A carriage hangs from two ceiling rails on four bogies. This part is the body that joins a bogie's wheels to the carriage. Heights count from the wheels' running surface, lengths from the bogie's middle.

- Four 62 mm wheels run in the rail on two axles, each with a 30.03 mm press seat.
- The rail's slot is 26.6 mm wide; its underside is at -18 mm.
- Two 26 mm counter rollers, one on each face, bear upward on a strip at +68 mm. Each has an eccentric hub and an M10 screw that reaches 12 mm in.
- On one rail, two 26 x 11 mm rollers on vertical M10 screws and 4 mm hubs guide in the slot, at ±103 mm.
- The carriage's side, 12 mm from the slot's middle, has M12 threads at ±85 mm, heights -69 and -40 mm. A shim fills the gap between it and the plate: 2 mm as drawn, picked from 0.5 to 4 mm to suit the welded frame.
- Load: 8 kN down, 4 kN up.
- 800 a year, one version for both rails.

The slot sets the thickness: 20 mm leaves 3.3 mm on each side. The load enters 12 mm off the plate's middle, so the 170 mm wide neck sees 8,000 x 12 / (170 x 20² / 6) = 8.5 MPa in bending and 8,000 / (170 x 20) = 2.4 MPa in tension, some 11 MPa in all. Mild steel S235 is ample. The outline is laser-cut, and both 30 mm axle seats are bored in one holding so that the wheels run parallel. Zinc protects it.

The axles stand 104 mm apart, 31 mm above the running surface. The counter rollers' holes are 20 mm apart, because two screws reaching 12 mm each from opposite faces would meet in one hole.

Below the rail the plate widens to 240 mm. Its shoulders lie 4 mm under the rail and carry the guide rollers' holes, 17 mm deep, so the hubs lift those rollers just into the slot. The neck ends 5 mm short of them. Every plate has these holes, which keeps it to one version. Four 13.5 mm holes take the carriage's M12 screws.

The model, in build123d:

```python
"""Bogie plate.

x runs along the rail from the bogie's middle, y is up, and z runs through the thickness.
The wheels' running surface lies at y = 1548.
"""

import math
from build123d import *

CLEAR = {3: 3.4, 4: 4.5, 5: 5.5, 6: 6.6, 8: 9, 10: 11, 12: 13.5}
AXLE_Z = 1579
BOGIE_THICK = 20
AXLE_X = (-52, 52)
BOGIE_SCREWS = [(x, z) for x in (-85, 85) for z in (1479, 1508)]
GUIDE_X = 103
GUIDE_Z = 1526
COUNTER_X = 10
COUNTER_Z = 1602.7
CUT = Mode.SUBTRACT
Y = Vector(0, 1, 0)
Z = Vector(0, 0, 1)
LOW = (Align.CENTER, Align.CENTER, Align.MIN)


def level(points, z, about=(0, 0)):
    return [Vector(x + about[0], y + about[1], z) for x, y in points]


def pegs(d, points, way, length, mode=Mode.ADD):
    with Locations(*[Plane(p, z_dir=way) for p in points]):
        Cylinder(d / 2, length, align=LOW, mode=mode)


def holes(d, points, way, depth):
    pegs(d, points, way, depth, CUT)


def rounded(corners, inset=0):
    """A closed outline through corners (x, y, radius), drawn in by inset."""
    points = [Vector(c[0], c[1]) for c in corners]
    inset *= math.copysign(1, sum(a.cross(b).Z for a, b in zip(points, points[1:] + points[:1])))
    bends = []
    for k, point in enumerate(points):
        a, b = (point - points[k - 1]).normalized(), (points[(k + 1) % len(points)] - point).normalized()
        radius, turn = (*corners[k], 0)[2], math.atan2(a.cross(b).Z, a.dot(b))
        reach, side, middle = radius * math.tan(abs(turn) / 2), math.copysign(1, turn), Z.cross(a + b).normalized()
        if radius:
            bends.append([point - a * reach + Z.cross(a) * inset, point + middle * (side * radius * (1 / math.cos(turn / 2) - 1) + inset), point + b * reach + Z.cross(b) * inset])
        else:
            bends.append([point + middle * inset / math.cos(turn / 2)])
    edges = []
    for bend, following in zip(bends, bends[1:] + bends[:1]):
        edges += [Edge.make_three_point_arc(*bend)] if len(bend) > 1 else []
        edges.append(Edge.make_line(bend[-1], following[0]))
    return Wire(edges)


def prism(corners, z0, z1, plane=Plane.XY, mode=Mode.ADD):
    extrude(plane.offset(z0) * Face(rounded(corners)), z1 - z0, dir=plane.z_dir, mode=mode)


def both_sides(half):
    return half + [(-c[0], *c[1:]) for c in reversed(half)]


with BuildPart() as plate:
    prism(both_sides([(120, 1464, 12), (120, GUIDE_Z, 2), (85, GUIDE_Z, 3), (85, 1613, 12)]), -BOGIE_THICK / 2, BOGIE_THICK / 2)
    holes(30, [(x, AXLE_Z, BOGIE_THICK / 2) for x in AXLE_X], -Z, BOGIE_THICK)
    holes(CLEAR[12], level(BOGIE_SCREWS, BOGIE_THICK / 2), -Z, BOGIE_THICK)
    holes(10, [(x, COUNTER_Z, BOGIE_THICK / 2) for x in (-COUNTER_X, COUNTER_X)], -Z, BOGIE_THICK)
    holes(10, [(x, GUIDE_Z, 0) for x in (-GUIDE_X, GUIDE_X)], -Y, 17)

result = plate.part
```
